- Connects a rubber vacuum hose of 8 mm bore to the end of a filtration manifold's header.
- Datum: the header's end face. The header has an Rp3/8 thread 12 mm deep, gauge length 6.4 mm, then a 14 mm bore.
- All filtrate leaves through this part: up to 60 ml/s with six stations running.
- When the header's far end is raised, the liquid inside must run out here.
- The hose is pushed on with up to 40 N and pulled off with up to 50 N, many times, and must hold at 0.9 bar vacuum.
- It is unscrewed with a spanner for brushing the header.
- It meets acidified filtrate, ethanol and steam at 121 °C.
- Yearly need: 500.

Turning from 17 mm hexagon bar gives the spanner flats for nothing, and 17 mm is just wide enough for the 16.9 mm thread. The steel is 316, because acidified filtrate runs through it.

The nose is smooth, 9.5 mm across and 40 mm long, with a 1.2 mm rounded tip. It stretches the hose by 19%, and without barbs the hose comes off again and the surface wipes clean. Its bore is 6.5 mm, leaving a 1.5 mm wall. At 60 ml/s the speed is 60 / 33 = 1.8 m/s.

A plain 6.5 mm bore on the axis would dam the liquid in the 14 mm header. So the inner end opens as a funnel, from 13 mm down to 6.5 mm over 14 mm. Tipped beyond 13°, it drains to a drop or two.

The shank is 15 mm long. With the R3/8 taper thread made up 9 mm, the 6 mm hexagon stands 6 mm clear of the header for the spanner.

The model, in FreeCAD:

```python
"""Hose connector. The threaded end is at z = 0; made up, the header's end face is at z = 9."""

import math
import FreeCAD as App
import Part
from FreeCAD import Vector

END_D = 16.662
END_GAUGE = 6.4
PIPE_TAPER = 1 / 16
PIPE_FITTING, PIPE_CHAMFER = 3.7, 1  # male thread beyond the gauge plane, and its lead-in
HEX_AF, HEX_L = 17, 6
SHANK_L = 15
NOSE_D, NOSE_L, NOSE_R = 9.5, 40, 1.2
NOSE_BORE = 6.5
DRAIN_D, DRAIN_L = 13, 14  # funnel that empties the header when the plugged end is raised
HEX_CORNERS = HEX_AF / math.cos(math.radians(30))
HEX_BEVEL = (HEX_CORNERS - HEX_AF) / 2 * math.tan(math.radians(30))
CONNECTOR_L = SHANK_L + HEX_L + NOSE_L


def crest_d(d, beyond=PIPE_FITTING):
    """The 1:16 cone that a male pipe thread is cut on, so far beyond its gauge plane."""
    return d + PIPE_TAPER * beyond


def male_thread(d, gauge):
    """Outline as (radius, distance from the end). Beyond the gauge plane, where it beds into the port, the cone is drawn as a cylinder of the gauge diameter."""
    lead, length = crest_d(d, PIPE_CHAMFER - gauge) / 2, gauge + PIPE_FITTING
    return [(lead - PIPE_CHAMFER, 0), (lead, PIPE_CHAMFER), (d / 2, gauge), (d / 2, length), (crest_d(d) / 2, length)]


hex_top, thread = SHANK_L + HEX_L, male_thread(END_D, END_GAUGE)
outline = [(NOSE_D / 2 - NOSE_R, CONNECTOR_L), (NOSE_BORE / 2, CONNECTOR_L),
           (NOSE_BORE / 2, DRAIN_L), (DRAIN_D / 2, 0), *thread, (thread[-1][0], SHANK_L),
           (HEX_CORNERS / 2, SHANK_L + HEX_BEVEL), (HEX_CORNERS / 2, hex_top - HEX_BEVEL),
           (HEX_AF / 2, hex_top), (NOSE_D / 2, hex_top), (NOSE_D / 2, CONNECTOR_L - NOSE_R)]
points = [Vector(r, 0, z) for r, z in outline]
bulge = NOSE_R * (1 - math.sqrt(0.5))
nose_round = Part.Arc(points[-1], Vector(NOSE_D / 2 - bulge, 0, CONNECTOR_L - bulge), points[0])
section = Part.Face(Part.Wire(Part.makePolygon(points).Edges + [nose_round.toShape()]))
connector = section.revolve(Vector(0, 0, 0), Vector(0, 0, 1), 360)
# The seam goes to the middle of a flat, so that each corner's bevel is one face
connector = connector.rotated(Vector(0, 0, 0), Vector(0, 0, 1), 30)

corners = [Vector(HEX_CORNERS / 2 * math.cos(math.radians(60 * i)),
                  HEX_CORNERS / 2 * math.sin(math.radians(60 * i)), 0) for i in range(6)]
hexagon = Part.Face(Part.makePolygon(corners + corners[:1]))

result = connector.common(hexagon.extrude(Vector(0, 0, CONNECTOR_L)))
Part.show(result)
```
